Two gear pinions in our welding robot slide or press onto keyed shafts, and each needs something on the shaft's end to keep it against its shoulder. One part should do for both, so 600 a year.

The shafts are 19 and 25 mm across, each with an M5 thread 14 mm deep in its end. The pinions stand 0.5 mm proud of the shaft, and their bores have a 0.5 mm chamfer. The teeth are straight, so there is no steady axial load, only vibration and frequent reversing.

Measured from the pinion's end face, the tighter place has 10.5 mm to a cast floor, with a pit 12 mm wide and 3 mm deeper on the axis. At the other place a steel edge passes 22 mm from the axis. Both run in grease.

A plain disc with one M5 screw does this, laser-cut from 6 mm S235 plate and blackened against rust.

The outside is 32 mm. On the larger shaft the chamfered bore opens to 26 mm, so a 3 mm wide ring still bears on the pinion, and the steel edge 22 mm from the axis stays 6 mm clear. The middle spans the bore without touching the shaft, because the pinion stands proud; that is what makes the screw clamp the pinion. The disc is 6 mm thick so that it dishes little over that span.

With the 5 mm screw head it reaches 11 mm from the pinion, so the head dips into the 13.5 mm deep pit. An M5 × 16 screw keeps 9.5 mm of thread in the shaft. It goes in with thread lock, since vibration and reversing would work a plain screw this short loose. The hole is 6 mm, as wide as the plate is thick, which a laser cuts cleanly.

The part in build123d (millimetres):

```python
"""End washer."""

import math
from build123d import *

def outline(corners, plane=Plane.XY):
    """A face through corners (u, v) or (u, v, radius)."""
    points, turns = [Vector(*c[:2]) for c in corners], []
    for k, corner in enumerate(corners):
        here, r = points[k], corner[2] if len(corner) > 2 else 0
        back, ahead = (points[k - 1] - here).normalized(), (points[(k + 1) % len(points)] - here).normalized()
        half = math.radians(back.get_angle(ahead)) / 2
        turns.append([here + back * (r / math.tan(half)), here + (back + ahead).normalized() * (r / math.sin(half) - r), here + ahead * (r / math.tan(half))] if r else [here])
    edges = []
    for turn, following in zip(turns, turns[1:] + turns[:1]):
        if len(turn) > 1:
            edges.append(Edge.make_three_point_arc(*turn))
        if (following[0] - turn[-1]).length > 1e-6:
            edges.append(Edge.make_line(turn[-1], following[0]))
    return plane * Face(Wire(edges))


def steps(start, *lands, edge=0):
    """(diameter, z) along lands (diameter, up to z). edge chamfers both ends: positive on a shaft, negative in a bore."""
    points = []
    for d, end in lands:
        points += [(d, start), (d, end)]
        start = end
    if edge:
        (d0, z0), (d1, z1) = points[0], points[-1]
        points = [(d0 - 2 * edge, z0), (d0, z0 + abs(edge)), *points[1:-1], (d1, z1 - abs(edge)), (d1 - 2 * edge, z1)]
    return points


def spin(outside, inside=(), mode=Mode.ADD):
    """Revolves a turned section about z."""
    inside = inside or [(0, outside[0][1]), (0, outside[-1][1])]
    revolve(outline([(d / 2, z) for d, z in [*outside, *reversed(inside)]], Plane.XZ), Axis.Z, mode=mode)


END_WASHER_T = 6

with BuildPart() as part:
    spin(steps(0, (32, END_WASHER_T)), steps(0, (6, END_WASHER_T)))

result = part.part
```
